Design the tail door of a toy quadcopter, opened by one finger at every change of cell. Origin: craft's centre on the floor, x left, y aft, z up, mm.

It completes an egg about (0,0,15.5): half-axes 21 and 28, 17 upward, 13 downward. The shells end at y 22.1, and above the door at z 21.55. Their hinge eyes have 1.8 bores, 1.5 deep, at (11.8,22.2), with faces at z 12.35 and 18.65. Inside the roof hangs a rib: x -7.3 to -2.3, lower edge z 21.55, front face y 19.2. The lower shell has a ledge at z 9.65, x -5.4 to -4.2, y 19.9 to 22.1.

The cell, 20 wide, ends at y 20.9, z 12 to 19.5. A 5 x 4 foam pad, 1.5 thick, must press on it. A plug pair, 10 x 5.4 x 3.4, is stowed behind the cell. In a hard landing the cell pushes with 2.2 N. 100,000 a year.

Hinge, spring and catch can all be one ABS moulding, so that is what I make: a 1 mm cap with no added metal.

Two 1.6 mm pins on a 6 mm knuckle turn in the eyes with 0.1 mm of play each side. The catch is a tongue 6 mm wide and 0.7 mm thick, whose barb overlaps the rib by 0.55 mm. Its back slopes at 45°. A back of 65° would lock once friction passes 0.47, and ABS on ABS has about 0.6, so a pull on the finger tab could jam the catch instead of opening it. The barb takes about 3 N to press down and 12 N to pull off its rib, which is about 7 N at the tab. A 1 mm tongue would be nearly three times as stiff and ask for about 20 N there, too much for one finger.

The pad's seat is at x 7.3, close to the hinge. The cell's 2.2 N then has a lever of only 4.5 mm, against 14.8 mm to the tongue, and the catch sees about 0.7 N. Even without friction, its 45° back holds about 3 N. The seat squeezes the pad by 0.4 mm.

Play in the pins would let the free side sag and draw the barb off its rib. A shelf with a ramped tip therefore slides onto the ledge as the door shuts. The rest of the hollow is left for the plugs.

The part in CadQuery (millimetres):

```python
"""Battery door."""

from math import radians, tan
import cadquery as cq

WALL = 1
DRAFT = 1
PLAY = 0.1  # each side, where moulded edges slip together
LEAD_IN = 0.3
FAR = 40  # reach of a cut that runs right through
BODY_L, BODY_W = 56, 42
SEAM = 15.5
CROWN, BELLY = 17, 13  # above and below the seam
TAIL_Y, DOOR_Y, DOOR_TOP, DOOR_GAP = 22.1, 22.3, 21.4, 0.15
HINGE_X, HINGE_Y = 11.8, 22.2
KNUCKLE_D = 2.2
KNUCKLE_H = 6
PIN_D = 1.6
PIN_L = 1.6
EYE_D = 3.6
TAB_X, TAB_H, TAB_T = -15.3, 3, 1.2
TONGUE_X = -3
TONGUE_W = 6
TONGUE_T = 0.7
TONGUE_TAPER = 0.1
TONGUE_TIP = 17
BARB_H, BARB_LAND, BARB_BACK, BARB_SIDE, TIP_T = 0.7, 0.3, 45, 30, 0.5
KEEPER_Y = 19.2
SHELF_X, SHELF_W, SHELF_T, SHELF_TIP, SHELF_RAMP, LEDGE_Z = -4.1, 3, 1.25, 19.9, 0.75, 9.65  # the door's free side rides up on a ledge, under the catch
BUFFER_AT, BUFFER_W, BUFFER_H, PAD_T, PAD_SQUEEZE = (7.3, 14), 5, 4, 1.5, 0.4  # x, z: a foam pad keeps the cell home
CELL_L = 38
CELL_Y = 1.9
CELL_END = CELL_Y + CELL_L / 2
BUFFER_Y = CELL_END + PAD_T - PAD_SQUEEZE
BARB_Y = KEEPER_Y - PLAY / 2 - (BARB_H - DOOR_GAP) / tan(radians(BARB_BACK))  # rear edge of its crest
HINGE = (HINGE_X, HINGE_Y)


def half_egg(side, grow=0):
    """The body's half above (1) or below (-1) the seam, grown outward."""
    half = cq.Solid.makeSphere(1, angleDegrees1=0, angleDegrees2=90)
    half = half.moved(cq.Plane((0, 0, 0), (0, side, 0), (0, 0, side)).location)
    stretch = cq.Matrix([
        [BODY_W / 2 + grow, 0, 0, 0],
        [0, BODY_L / 2 + grow, 0, 0],
        [0, 0, (CROWN if side > 0 else BELLY) + grow, SEAM],
        [0, 0, 0, 1],
    ])
    dome = max(half.transformGeometry(stretch).Faces(), key=lambda face: face.Area())
    rim = max(dome.Edges(), key=lambda edge: edge.Length())
    lid = cq.Face.makeFromWires(cq.Wire.assembleEdges([rim]))
    return cq.Solid.makeSolid(cq.Shell.makeShell([dome, lid])).fix()


def egg(grow=0):
    """The whole body, grown outward."""
    return cq.Workplane(obj=half_egg(1, grow)).union(cq.Workplane(obj=half_egg(-1, grow)))


def tongue():
    """The door's spring catch. Its barb has a lead-in in front and on the hinge's side, which meets the tail first, and a back eased so that a pull on the tab opens it."""
    under, crest, end = DOOR_TOP - TONGUE_T, DOOR_TOP + BARB_H, BODY_L / 2
    tip, foot = under + 1.5 * TONGUE_TAPER, BARB_Y + (BARB_H - TONGUE_TAPER) / tan(radians(BARB_BACK))
    catch = (
        cq.Workplane("YZ")
        .workplane(offset=TONGUE_X - TONGUE_W)
        .polyline([
            (TONGUE_TIP, tip),
            (end, under - TONGUE_TAPER),
            (end, DOOR_TOP - TONGUE_TAPER / 5),
            (foot, DOOR_TOP + TONGUE_TAPER),
            (BARB_Y, crest),
            (BARB_Y - BARB_LAND, crest),
            (TONGUE_TIP, tip + TIP_T),
        ])
        .close()
        .extrude(2 * TONGUE_W)
    )
    half_root = TONGUE_W / 2
    half_tip = half_root - (end - TONGUE_TIP) * tan(radians(DRAFT / 1.5))
    outline = (
        cq.Workplane("XY", origin=(TONGUE_X, 0, SEAM))
        .polyline([(-half_root, end), (-half_tip, TONGUE_TIP), (half_tip, TONGUE_TIP), (half_root, end)])
        .close()
        .extrude(CROWN)
    )
    slope = cq.Plane(
        origin=(TONGUE_X + TONGUE_W / 2, end, DOOR_TOP - TONGUE_TAPER),
        normal=(tan(radians(BARB_SIDE)), -tan(radians(DRAFT / 2)), 1),
    )
    return catch.intersect(outline).cut(cq.Workplane(slope).rect(2 * FAR, 2 * FAR).extrude(FAR))


def shelf():
    sole = LEDGE_Z + PLAY / 2
    return (
        cq.Workplane("YZ")
        .workplane(offset=SHELF_X - SHELF_W / 2)
        .polyline([
            (SHELF_TIP, sole + SHELF_T - TIP_T),
            (SHELF_TIP + SHELF_RAMP, sole),
            (TAIL_Y + 3, sole),
            (TAIL_Y + 3, sole + SHELF_T + PLAY / 2),
            (SHELF_TIP, sole + SHELF_T),
        ])
        .close()
        .extrude(SHELF_W)
    )


def buffer_block(width, height, grow):
    """A block from the pad's face back into the door, each side moving out by grow on the way."""
    return (
        cq.Workplane("XZ", origin=(BUFFER_AT[0], BUFFER_Y, BUFFER_AT[1]))
        .rect(width, height)
        .workplane(offset=-FAR / 8)
        .rect(width + 2 * grow, height + 2 * grow)
        .loft(combine=True)
    )


def make_door():
    door = (
        cq.Workplane("XY", origin=(-FAR, DOOR_Y, 0))
        .box(FAR + HINGE_X, FAR - DOOR_Y, DOOR_TOP, centered=False)
        .intersect(egg())
        .cut(egg(-WALL))
    )
    for side in (1, -1):  # room for the shells' eyes
        door = door.cut(
            cq.Workplane("XY", origin=(*HINGE, SEAM + side * KNUCKLE_H / 2))
            .circle(EYE_D / 2 + DOOR_GAP)
            .extrude(side * (BELLY - KNUCKLE_H / 2))
        )

    # knuckle, and a pin with its lead-in at each end
    pins = (
        cq.Workplane("XY", origin=(*HINGE, SEAM))
        .cylinder(KNUCKLE_H + 2 * PIN_L, PIN_D / 2)
        .edges("%CIRCLE")
        .chamfer(LEAD_IN)
    )
    knuckle = cq.Workplane("XY", origin=(*HINGE, SEAM)).cylinder(KNUCKLE_H, KNUCKLE_D / 2)
    door = door.union(knuckle.union(pins))

    # finger tab
    tab = (
        cq.Workplane("XZ", origin=((TAB_X - HINGE_X) / 2, DOOR_Y, SEAM))
        .rect(-TAB_X - HINGE_X, TAB_H)
        .extrude(-TAB_T)
        .edges("|Y")
        .fillet(0.8)
    )
    door = door.union(tab)

    # the pad's seat stands near the hinge, which takes most of a knock
    grow = FAR / 8 * tan(radians(0.6))
    seat = buffer_block(BUFFER_W, BUFFER_H, grow).cut(
        buffer_block(BUFFER_W - 2 * WALL, BUFFER_H - 2 * WALL, -grow)
    )

    # what stands in the hollow
    inside = tongue().union(shelf()).union(seat).intersect(egg(-WALL / 3))
    return door.union(inside)


result = make_door()
```
